Each end of a servo motor's stator needs a part that keeps the coils off the steel and guides the wire while it is wound. The stack has a 73.4 mm bore, which must stay open for the rotor, and twelve teeth 10 mm wide with slots between radii of 38.7 and 55.5 mm. Four 2.2 mm holes lie at 58.2 mm radius, in line with every third tooth. Slot liners run along the tooth flanks and stand 2.45 mm out of the stack, each coil builds up to 7.5 mm thick, and the surrounding bracket is an octagon 121 mm across flats inside, with bolt columns reaching in to 58 mm radius at four of its corners. On the rear end a lead carrier's tube, 74.4 mm in bore, begins 9 mm above the stack; the winding may reach 155 °C, and 40,000 parts are needed a year.

Hot wire under tension calls for a stiff, heat-proof moulding, so the part is glass-filled PPS, parted at the face that lies on the stack.

Every tooth gets a saddle 4 mm high with 1.5 mm edge radii for the wire to bend round. The saddle is 9.9 mm wide, just under the tooth, so that the liners can run past it. It is cored from below to walls of 1.6 mm.

A cheek at each tooth's tip, 9 mm high, holds the coil off the bore and carries the lead carrier's tube. Outside, a fence 115.8 mm across and 11.5 mm high matches the coil's height: 4 mm of saddle and 7.5 mm of wire. Four 2 mm pegs on small ears locate the part. They are evenly spaced, so one mould serves both ends.

The model, in FreeCAD:

```python
"""End insulator. Carries the coil ends clear of the stack: a saddle and a cheek on each tooth, inside a fence."""

import math
import FreeCAD as App
import Part
from FreeCAD import Vector

SLOTS = 12
PEG_D = 2
PEG_H = 3
PEG_R = 58.2
PEG_EAR = (3.2, 6, 2.5)
SADDLE_W, SADDLE_H, SADDLE_R, SADDLE_WALL = 9.9, 4, 1.5, 1.6
FENCE_D, FENCE_T, FENCE_H = 115.8, 1.5, 11.5
CHEEK = [(37.1, 2.5), (36.3, 7.5), (38, 7.5), (38.65, 5)]  # half outline of the cheek at each tooth's tip
CHEEK_H = 9
CHEEK_EDGE = 0.001  # keeps the cheek's hollow corners from running out to a point at the bottom


def lean(height, angle):
    return height * math.tan(math.radians(angle))


def polar(radius, angle):
    return radius * math.cos(math.radians(angle)), radius * math.sin(math.radians(angle))


def outline_of(corners):
    """A closed wire through corners, each one point or the three points of an arc."""
    edges = []
    for corner, following in zip(corners, corners[1:] + corners[:1]):
        if len(corner) == 3:
            edges.append(Part.Arc(*corner).toShape())
        edges.append(Part.makeLine(corner[-1], following[0]))
    return Part.Wire(edges)


def rounded_rectangle(length, width, radius, z=0):
    corners = []
    for sx, sy, angle in [(1, 1, 45), (-1, 1, 135), (-1, -1, 225), (1, -1, 315)]:
        centre = Vector(sx * (length / 2 - radius), sy * (width / 2 - radius), z)
        corners.append([centre + Vector(*polar(radius, angle + turn)) for turn in (-45, 0, 45)])
    return outline_of(corners)


def inset_outline(points, inset, z):
    """The counterclockwise outline moved inwards, with arcs round its hollow corners."""
    corners = []
    for i, point in enumerate(points):
        before, p, after = [Vector(*q, z) for q in (points[i - 1], point, points[(i + 1) % len(points)])]
        u, v = (p - before).normalize(), (after - p).normalize()
        n1, n2 = Vector(-u.y, u.x, 0), Vector(-v.y, v.x, 0)
        if u.cross(v).z < 0:
            middle = (n1 + n2).normalize()
            corners.append([p + n * inset for n in (n1, middle, n2)])
        else:
            corners.append([p + (n1 + n2) * (inset / (1 + n1.dot(n2)))])
    return outline_of(corners)


def polar_copies(shape, count):
    return [shape.rotated(Vector(0, 0, 0), Vector(0, 0, 1), 360 * k / count) for k in range(count)]


def insulator_tooth():
    x = CHEEK[0][0] + 0.5
    bottom, top = SADDLE_W / 2, SADDLE_W / 2 - lean(SADDLE_H, 2)
    profile = Part.makePolygon([
        Vector(x, -bottom, 0),
        Vector(x, bottom, 0),
        Vector(x, top, SADDLE_H),
        Vector(x, -top, SADDLE_H),
        Vector(x, -bottom, 0),
    ])
    saddle = Part.Face(profile).extrude(Vector(FENCE_D / 2 - FENCE_T / 2 - x, 0, 0))
    long_top_edges = [e for e in saddle.Edges
                      if e.CenterOfMass.z > SADDLE_H - 0.01 and e.Length > SADDLE_W]
    saddle = saddle.makeFillet(SADDLE_R, long_top_edges)

    points = CHEEK[::-1] + [(t, -w) for t, w in CHEEK]
    cheek = Part.makeLoft([
        inset_outline(points, CHEEK_EDGE, 0),
        inset_outline(points, lean(CHEEK_H, 1), CHEEK_H),
    ], True, True)
    return saddle.fuse(cheek)


def saddle_pockets():
    """The saddles are cored out from the stack's side."""
    start, end = CHEEK[-1][0] + 1, FENCE_D / 2 - FENCE_T - 1
    length, width, depth = end - start, SADDLE_W - 2 * SADDLE_WALL, SADDLE_H - SADDLE_WALL
    inset = lean(depth, 3)
    pocket = Part.makeLoft([
        rounded_rectangle(length, width, 1),
        rounded_rectangle(length - 2 * inset, width - 2 * inset, 1 - inset, depth),
    ], True, True)
    pocket.translate(Vector((start + end) / 2, 0, 0))
    return polar_copies(pocket, SLOTS)


r, taper = FENCE_D / 2, lean(FENCE_H, 1)
section = Part.makePolygon([
    Vector(r - FENCE_T, 0, 0),
    Vector(r, 0, 0),
    Vector(r - taper, 0, FENCE_H),
    Vector(r - FENCE_T + taper, 0, FENCE_H),
    Vector(r - FENCE_T, 0, 0),
])
fence = Part.Face(section).revolve(Vector(0, 0, 0), Vector(0, 0, 1), 360)

insulator = fence.multiFuse(polar_copies(insulator_tooth(), SLOTS))
insulator = insulator.cut(Part.makeCompound(saddle_pockets()))

ear = Part.Face(rounded_rectangle(*PEG_EAR[:2], 0.6)).extrude(Vector(0, 0, PEG_EAR[2]))
ear.translate(Vector(PEG_R, 0, 0))
peg = Part.makeCone(PEG_D / 2, PEG_D / 2 - lean(PEG_H, 3), PEG_H, Vector(PEG_R, 0, 0), Vector(0, 0, -1))
insulator = insulator.multiFuse(polar_copies(ear, 4) + polar_copies(peg, 4))

result = insulator.removeSplitter()
Part.show(result)
```
